On top of an underwater vehicle, a foam block of 189 x 319 x 52.7 mm must be held down and protected from knocks; it pushes up with about 20 N. The cover stands on a flat bed with large drain openings under the foam, and may take up 195 x 326 mm and 60 mm of height. Round thruster intakes, 113 mm across, are centred 137 mm to each side of its centre and must stay clear. M4 threads, 8 mm deep, lie at ±41 mm across and ±56 and ±115 mm along; four start at the bed's surface and four lie 4 mm below it. The foam has 14 mm holes there, and others at ±68 and ±112 mm. Its sides curve in at 59.5 mm radius about the intakes' centres, and its top 5 mm is set in 4 mm all round. Water must fill the cover on each dive without trapping air. 40 a year.

Trapped air would upset the trim and shrink with depth, so this is a flooded shell with openings at its top. It is a large, thin shape wanted 40 times a year, which does not pay for a mould; I print it in PA12, roof down.

The outside is 194 x 324 x 55 mm with 2 mm walls, which leaves 0.5 mm round the foam. The sides curve in at 57 mm radius about the intakes' centres, 0.5 mm clear of them. The top edge has an 8 mm radius.

Screws from the roof would have to be over 60 mm long. Instead eight 9 mm wells run down to a 4 mm floor, so an M4 x 16 screw ends 12 mm below the bed and fills even the deeper threads. The wells' 13 mm outsides pass through the foam's holes and keep it in place. Four 5 mm vents in the roof lie over its other holes.

The model, in build123d:

```python
"""Float cover."""

from build123d import *

CLEAR = {3: 3.4, 4: 4.5, 5: 5.5}
FRAME_Y = (-56, 115)
COVER, COVER_WALL, COVER_CORNER, COVER_EDGE, NOTCH_R = (194, 324, 55), 2, 13, 8, 57
COVER_SCREWS = [(x, y) for y in (*FRAME_Y, -FRAME_Y[0], -FRAME_Y[1]) for x in (-41, 41)]
COVER_VENTS = [(x, y) for y in (-112, 112) for x in (-68, 68)]
WELL_D, WELL_FLOOR = 9, 4
LIFT_X = 137


def bore(d, depth):
    Cylinder(d / 2, depth, align=(Align.CENTER, Align.CENTER, Align.MAX), mode=Mode.SUBTRACT)


def post(d, height):
    Cylinder(d / 2, height, align=(Align.CENTER, Align.CENTER, Align.MIN))


def float_plan(inset, z):
    with BuildSketch(Plane.XY.offset(z)) as plan:
        RectangleRounded(COVER[0] - 2 * inset, COVER[1] - 2 * inset, COVER_CORNER - inset)
        with Locations((-LIFT_X, 0), (LIFT_X, 0)):
            Circle(NOTCH_R + inset, mode=Mode.SUBTRACT)
        fillet([v for v in plan.vertices() if abs(v.Y) < NOTCH_R + inset], COVER_CORNER - inset)
    return plan.sketch


with BuildPart() as room:
    extrude(float_plan(COVER_WALL, 0), COVER[2] - COVER_WALL)
    fillet(room.edges().group_by(Axis.Z)[-1], COVER_EDGE - COVER_WALL)
with BuildPart() as cover:
    extrude(float_plan(0, 0), COVER[2])
    fillet(cover.edges().group_by(Axis.Z)[-1], COVER_EDGE)
    add(room.part, mode=Mode.SUBTRACT)
    with Locations(*COVER_SCREWS):
        post(WELL_D + 2 * COVER_WALL, COVER[2] - 1)
        with Locations((0, 0, COVER[2])):
            bore(WELL_D, COVER[2] - WELL_FLOOR)
            bore(CLEAR[4], COVER[2])
    with Locations(*[(x, y, COVER[2]) for x, y in COVER_VENTS]):
        bore(5, COVER_WALL)

result = cover.part
```
